Fix a small video board flat on the plastic deck inside a drone.

- Board: 29.1 x 18 mm, 0.8 mm thick, about 2 g with its parts, which are all on top. Its underside is flat except for soldered joints within 2.3 mm of the rear edge.
- The deck is flat under the board, with an opening below those joints.
- Another board lies 4.1 mm above the deck. The video board's parts, sockets and cables need most of that height.
- There is no room for screws through the board.
- It must hold in knocks of ten times the board's weight, and should keep motor vibration off the board.
- 200,000 aircraft a year, one board each.

With no screws allowed and a flat board on a flat deck, double-sided foam tape is the simplest fixing. It does not keep motor vibration off the board, though.

It is 0.5 mm thick. That leaves 4.1 - 0.5 - 0.8 = 2.8 mm above the board for parts and cables.

A piece of 20 x 12 mm fits under the board and stays clear of the soldered joints at the rear. A knock of ten times the weight is 0.2 N on 240 mm², under 1 kPa, so the adhesive is hardly loaded. The tape is die cut from strip with adhesive on both faces, and its corners are rounded to 1 mm.

The wish to keep motor vibration off is missed. With foam of about 0.3 MPa the tape is a spring of 0.3 x 240 / 0.5 = 144 N/mm, on which 2 g resonates at about 1350 Hz. It isolates only above 1.4 times that, some 1900 Hz, and the motors turn at 465 to 610 Hz, so the board shakes with the deck. The board carries no motion sensor that this would disturb, but to meet the wish the tape must change. The mount has to resonate below 465 / 1.4 = 330 Hz, so it must be softer than 8.6 N/mm. Two strips of 2 x 12 mm, still 0.5 mm thick but of a soft foam of 0.05 MPa, give 0.05 x 48 / 0.5 = 4.8 N/mm and about 247 Hz. They let through some 40% of the shaking at 465 Hz and 20% at 610 Hz, and a knock loads them with only 4 kPa. The board's cables stiffen the mount, and the rotors turn at a third of the motors' speed, nearer to its resonance, so the strips have to be tried on a running aircraft first.

The part in FreeCAD (millimetres):

```python
"""Foam tape."""

import FreeCAD as App
import Part
from FreeCAD import Vector

TAPE_T = 0.5
PAD_R = 1.0

TAPE = (20, 12, TAPE_T)


def pad(length, width, thickness):
    foam = Part.makeBox(length, width, thickness, Vector(-length / 2, -width / 2, 0))
    corners = [e for e in foam.Edges if abs(e.BoundBox.ZLength - thickness) < 1e-4]
    return foam.makeFillet(PAD_R, corners)


result = pad(*TAPE)
Part.show(result)
```
